Stops a small toy wheel from turning backward. 800,000 a year, four to each toy.

- Datum: its own pivot, a 2 mm steel pin; x rearward, y up.
- Ratchet wheel: acetal, axle at (−8, −7.5), twelve teeth with radial locking flanks, root radius 3.7 mm, tip 4.6 mm, 4 mm wide. Its top moves toward −x when the toy rolls forward and toward +x when it must lock.
- Soft tyres stand on both sides of the teeth, 4.4 mm apart.
- Fixed faces lie 1.45 mm to each side of the pivot.
- A fixed 2.4 mm peg at (−6.7, 1.1) limits the lift, so that the part falls back after the toy has been upside down.
- Locking load: 2.2 N at the tooth.
- It must engage without a spring.

With no spring, geometry has to hold the tooth. The tip sits at (−7.7, −3.7), almost over the wheel's axle, with an upright end face that meets the radial flank. The locking force pushes toward the pivot but passes about 3 mm below it, so it turns the pawl further into the teeth.

A tooth lifts the tip 0.9 mm, or about 7°. The back of the arm slopes down under the peg and allows about 12°, enough to clear the teeth but too little for the pawl to tip over.

The arm thickens from the tip toward a 4.6 mm hub, and 2.2 N in compression hardly loads it. The thickness of 2.6 mm leaves 0.15 mm each side between the fixed faces and 0.9 mm to each tyre. A 2.2 mm bore lets it drop freely.

PA6 runs quietly on the acetal wheel and takes the constant clicking. The part is flat, so it moulds simply.

The part in FreeCAD (millimetres):

```python
"""Pawl."""

import FreeCAD as App
import Part
from FreeCAD import Vector

PIN_BORE = 2.2
PAWL_T = 2.6
PAWL_HUB_D = 4.6
PAWL = [(-7.7, -3.74), (-5.5, -2.7), (1, -1.6), (-0.6, 1.9), (-7.7, -2.3, 0.5)]

points = [Vector(c[0], c[1], -PAWL_T / 2) for c in PAWL]
pawl = Part.Face(Part.makePolygon(points + points[:1])).extrude(Vector(0, 0, PAWL_T))

# The last corner is rounded
x, y, radius = PAWL[-1]
corner = [e for e in pawl.Edges if e.CenterOfMass.distanceToPoint(Vector(x, y, 0)) < 1e-4]
pawl = pawl.makeFillet(radius, corner)

base = Vector(0, 0, -PAWL_T / 2)
pawl = pawl.fuse(Part.makeCylinder(PAWL_HUB_D / 2, PAWL_T, base)).removeSplitter()
pawl = pawl.cut(Part.makeCylinder(PIN_BORE / 2, PAWL_T, base))

result = pawl
Part.show(result)
```
